- Job: close the rear of a servomotor's frame, and carry the rear bearing, the brake and the encoder. 20,000 a year.
- Datum: frame joint at z = 0, z rearward, angles from x.
- Frame: 80 mm bore; M4 threads at (±23.5, ±37.5). Outline 86 mm square with 14 mm corner reliefs, kept open for a key.
- Cover: joint at z = 11, 80 mm bore 5.5 deep, M3 screws at (±37.5, ±23.5). Its hollow is 78 mm across to z = 24.5, then 50.
- Brake: 72 mm across, with a 69.85 mm rear pilot; seats at z = 21; M3 screws on a 65 mm circle at 105, 225 and 345 degrees. It holds 6.5 N m.
- Bearing 6201 (32 x 10) from z = 22.5, clamped by a retainer: 107 N across, 270 N along.
- M2.5 screws: retainer, 37.4 mm circle at 55, 175, 295 degrees; encoder, 39 mm circle at 115, 235, 355, with 2.45 mm pegs at 145 and 325.
- Both joints IP67; the cover must come off for service.

One piece has to hold brake, bearing and encoder on one axis, and seal on both sides. At 20,000 a year I die-cast it in A380, part the die within the 11 mm band, and turn the seats in two clampings.

Each side has a 79.96 mm spigot, 5 mm long. Its O-ring groove is 77.6 mm across, so a 1.5 mm cord in the 80 mm bore is squeezed by 20%. The M4 screws pass through the lobes, and the cover's M3 screws go into 7 mm of thread in them, all outside both rings.

The brake sits in a cup with a 3 mm floor, centred by a 70 mm recess 2 mm deep. The bearing's boss ends at z = 32.3, which is 0.2 mm short of the bearing's face, so the retainer presses on the ring and not only on the boss. The same boss has the threads and peg holes for the encoder.

Two notches, 1.5 mm deep in the band's edge, let a lever lift the cover off its O-ring.

The part in CadQuery (millimetres):

```python
"""Rear bracket. Its z = 0 is the frame joint; BRAKE_SEAT, REAR.z and RETAINER_Z count from the motor's mounting face, FRAME_L in front of that joint."""

import math
import cadquery as cq

SIDE = 86
RELIEF, RELIEF_R, EDGE_R = 14, 7.5, 3.5  # key clearance along each corner
FRAME_L = 112
SEAT_BOSS_D = 46  # round the bearing
TIE_A, TIE_B = 23.5, 37.5  # screws in the lobes of the section
STOCK = 0.5


class REAR:  # bearing 6201, fixed
    od, w, z = 32, 10, 134.5


REAR_WAY_D = 27
BRAKE_PILOT_D = 70
BRAKE_SEAT = 133
BRAKE_CIRCLE = 65  # springs and screws
MOUNT_ANGLES = (105, 225, 345)
BAND_L, BAND_PART = 11, 5  # the bright band, and its parting line
PILOT_D, PILOT_L = 79.96, 5  # one into the frame, one into the cover


class O_RING:  # squeezed by 20%; tie and cover screws lie outside both
    groove, w = 77.6, 2.1
    at = (-2.4, BAND_L + 2.4)


CUP_OD, CUP_ID, CUP_L = 77, 74, 24
TIE_CBORE, TIE_SEAT = 7.5, 6.5


class PRY:  # notch in the band, for levering the cover off its O-ring
    start, deep, l = 20, 1.5, 5


RETAINER_CIRCLE = 37.4
RETAINER_Z = REAR.z + REAR.w
REAR_PROUD = 0.2  # of its boss, so that the retainer clamps even the narrowest ring, which is 0.12 under
ENCODER_TURN = 85
POST_CIRCLE = 39
POST_ANGLES, RETAINER_ANGLES, PEG_ANGLES = (30, 150, 270), (90, 210, 330), (60, 240)


class PEG:  # the encoder's two pegs; their lower ends enter the bearing's boss
    lower, hole_l = 2.5, 5


THREADS = {2: (0.4, 1.6), 2.5: (0.45, 2.05), 3: (0.5, 2.5), 4: (0.7, 3.3), 5: (0.8, 4.2)}  # pitch, tap drill
CLEAR = {2: 2.2, 2.5: 2.7, 3: 3.4, 4: 4.5}


def slope(degrees):
    return math.tan(math.radians(degrees))


def polar(r, degrees):
    return r * math.cos(math.radians(degrees)), r * math.sin(math.radians(degrees))


def circle_of(d, angles, turn=0):
    return [polar(d / 2, a + turn) for a in angles]


def corners(x, y):
    return [(x, y), (-x, y), (-x, -y), (x, -y)]


def turned(points, degrees):
    """The points of an outline, turned about the origin."""
    c, s = polar(1, degrees)
    return [(p[0] * c - p[1] * s, p[0] * s + p[1] * c, *p[2:]) for p in points]


def outline(points):
    """A sketch through (a, b) or (a, b, corner radius)."""
    sketch = cq.Sketch().polygon([p[:2] for p in [*points, points[0]]])
    for p in points:
        if len(p) > 2:
            corner = cq.selectors.NearestToPointSelector((p[0], p[1], 0))
            sketch = sketch.vertices(corner).fillet(p[2]).reset()
    return sketch


def revolved(points):
    """Half a section through (radius, z), revolved about Z."""
    return cq.Workplane("XZ").placeSketch(outline(points)).revolve(360, (0, 0, 0), (0, 1, 0))


def about_axis(profile):
    """An open profile, closed along the axis."""
    return [(0, profile[0][1]), *profile, (0, profile[-1][1])]


def lobes(inset=0):
    """The body's section: a square with a relief in each corner."""
    flat, step = SIDE / 2 - inset, SIDE / 2 - RELIEF - inset
    quarter = [(flat, step, EDGE_R - inset), (step, step, RELIEF_R + inset), (step, flat, EDGE_R - inset)]
    return [p for k in range(4) for p in turned(quarter, 90 * k)]


def drafted_band():
    """The lobes, narrowing by a draft to both sides of the parting line."""
    sections = [
        outline(lobes(abs(z - BAND_PART) * slope(1.2))).moved(cq.Location((0, 0, z)))
        for z in (-STOCK, BAND_PART, BAND_L + STOCK)
    ]
    return cq.Workplane("XY").placeSketch(*sections).loft(ruled=True)


def pry_notch():
    """A rounded pocket, 4 x 12 at its floor, that widens upward."""
    x, y, floor = SIDE / 2 - PRY.deep + 2, -PRY.start - 6, BAND_L - PRY.l
    sections = []
    for h in (0, PRY.l + STOCK):
        grow = h * slope(3)
        points = [(*p, 0.8 + grow) for p in corners(2 + grow, 6 + grow)]
        sections.append(outline(points).moved(cq.Location((x, y, floor + h))))
    return cq.Workplane("XY").placeSketch(*sections).loft(ruled=True)


def drill_depth(d, depth):
    return depth + 1.75 * THREADS[d][0]


def tapped(d, depth):
    """A blind tapped hole that runs from z = 0 toward -z."""
    core, deep = THREADS[d][1] / 2, drill_depth(d, depth)
    return revolved([(0, 0), (d / 2, 0), (d / 2, -depth), (core, -depth), (core, -deep), (0, -deep - core / slope(70))])


def level(z):
    return cq.Workplane("XY", origin=(0, 0, z))


TIE_HOLES, COVER_HOLES = corners(TIE_A, TIE_B), corners(TIE_B, TIE_A)
BOSS_TAP_L = 7
CUP_FLOOR, REAR_SHOULDER = BRAKE_SEAT - FRAME_L, REAR.z - FRAME_L
BOSS_END = RETAINER_Z - REAR_PROUD - FRAME_L
BRAKE_PILOT_L = 2
PILOT = [(PILOT_D / 2 - 0.4, -PILOT_L), (PILOT_D / 2, -PILOT_L + 0.8), (PILOT_D / 2, 0)]
PILOT_END = BAND_L + PILOT_L
COVER_PILOT = [(PILOT_D / 2 - 0.8, PILOT_END + 0.8), (PILOT_D / 2, PILOT_END - 0.8), (PILOT_D / 2, BAND_L)]
BRAKE_PILOT = [(BRAKE_PILOT_D / 2 + 0.3, CUP_FLOOR - BRAKE_PILOT_L), (BRAKE_PILOT_D / 2, CUP_FLOOR - BRAKE_PILOT_L + 0.3), (BRAKE_PILOT_D / 2, CUP_FLOOR), (REAR_WAY_D / 2, CUP_FLOOR)]
REAR_SEAT = [(REAR.od / 2 + 0.4, BOSS_END), (REAR.od / 2, BOSS_END - 0.4), (REAR.od / 2, REAR_SHOULDER), (REAR_WAY_D / 2, REAR_SHOULDER)]
MOUNT_HOLES = circle_of(BRAKE_CIRCLE, MOUNT_ANGLES)
BOSS_HOLES = circle_of(POST_CIRCLE, POST_ANGLES, ENCODER_TURN) + circle_of(RETAINER_CIRCLE, RETAINER_ANGLES, ENCODER_TURN)
PEG_HOLES = circle_of(POST_CIRCLE, PEG_ANGLES, ENCODER_TURN)
CSK_M3 = 6.8
LOBE_POCKET_D, LOBE_POCKET_L = 6, 4  # cored out of the lobes


def bracket_rooms():
    """What the front and the rear half of the die hollow out."""
    top, ledge, parting = -PILOT_L - STOCK, CUP_FLOOR - BRAKE_PILOT_L, REAR_SHOULDER + STOCK
    way, seat = REAR_WAY_D / 2 - 0.4, REAR.od / 2 - 0.4
    cup = revolved(about_axis([(CUP_ID / 2, top), (CUP_ID / 2 - (ledge - top) * slope(1.5), ledge, 0.5), (BRAKE_PILOT_D / 2 - 0.4, ledge), (BRAKE_PILOT_D / 2 - 0.55, CUP_FLOOR - STOCK, 0.6),
                               (way, CUP_FLOOR - STOCK), (way - 0.2, parting)]))
    # under the cover screws
    lobe_pockets = level(-STOCK).pushPoints(COVER_HOLES).circle(LOBE_POCKET_D / 2).extrude(LOBE_POCKET_L + STOCK, taper=5)
    bearing = revolved(about_axis([(seat, BOSS_END + STOCK), (seat - 0.4, parting, 0.6)]))
    tie_pockets = level(BAND_L + STOCK).pushPoints(TIE_HOLES).circle(TIE_CBORE / 2 - 0.3).extrude(TIE_SEAT - BAND_L, taper=4)
    notch = pry_notch()
    return [cup, lobe_pockets, bearing, tie_pockets, notch, notch.rotate((0, 0, 0), (0, 0, 1), 180)]


def bracket_casting():
    casting = drafted_band().union(
        revolved(about_axis([(PILOT_D / 2 + 0.4, -PILOT_L - STOCK), (PILOT_D / 2 + 0.6, -STOCK, 0.6), (PILOT_D / 2 + 2, -STOCK), (PILOT_D / 2 + 2, BAND_L + STOCK),
                             (PILOT_D / 2 + 0.55, BAND_L + STOCK, 0.5), (PILOT_D / 2 + 0.4, PILOT_END), (CUP_OD / 2, PILOT_END, 0.5), (CUP_OD / 2 - 0.25, CUP_L, 2),
                             (SEAT_BOSS_D / 2 + 0.3, CUP_L, 1), (SEAT_BOSS_D / 2, BOSS_END + STOCK)]))
    )
    for room in bracket_rooms():
        casting = casting.cut(room)
    return casting


bracket = (
    bracket_casting()
    .cut(revolved(about_axis([*PILOT, (SIDE, 0), (SIDE, -PILOT_L - 1)])))
    .cut(revolved(about_axis([(SIDE, BOSS_END + 1), (SIDE, BOSS_END), *REAR_SEAT, *BRAKE_PILOT[::-1]])))
    .cut(revolved([*COVER_PILOT, (SIDE, BAND_L), (SIDE, PILOT_END + 0.8)]))
)
for z in O_RING.at:
    bracket = bracket.cut(level(z).circle(PILOT_D / 2 + 1).circle(O_RING.groove / 2).extrude(O_RING.w / 2, both=True))

bracket = (
    bracket
    .copyWorkplane(level(BAND_L))
    .pushPoints(TIE_HOLES)
    .cboreHole(CLEAR[4], TIE_CBORE, BAND_L - TIE_SEAT, BAND_L)
    .copyWorkplane(level(BAND_L))
    .pushPoints(COVER_HOLES)
    .hole(3, BAND_L - LOBE_POCKET_L)
    .copyWorkplane(level(CUP_L))
    .pushPoints(MOUNT_HOLES)
    .cskHole(CLEAR[3], CSK_M3, 90, CUP_L - CUP_FLOOR)
)
boss_tap = tapped(2.5, BOSS_TAP_L)
for x, y in BOSS_HOLES:
    bracket = bracket.cut(boss_tap.translate((x, y, BOSS_END)))
bracket = (
    bracket
    .copyWorkplane(level(BOSS_END))
    .pushPoints(PEG_HOLES)
    .cskHole(PEG.lower, PEG.lower + 0.6, 90, PEG.hole_l)
)

result = bracket
```
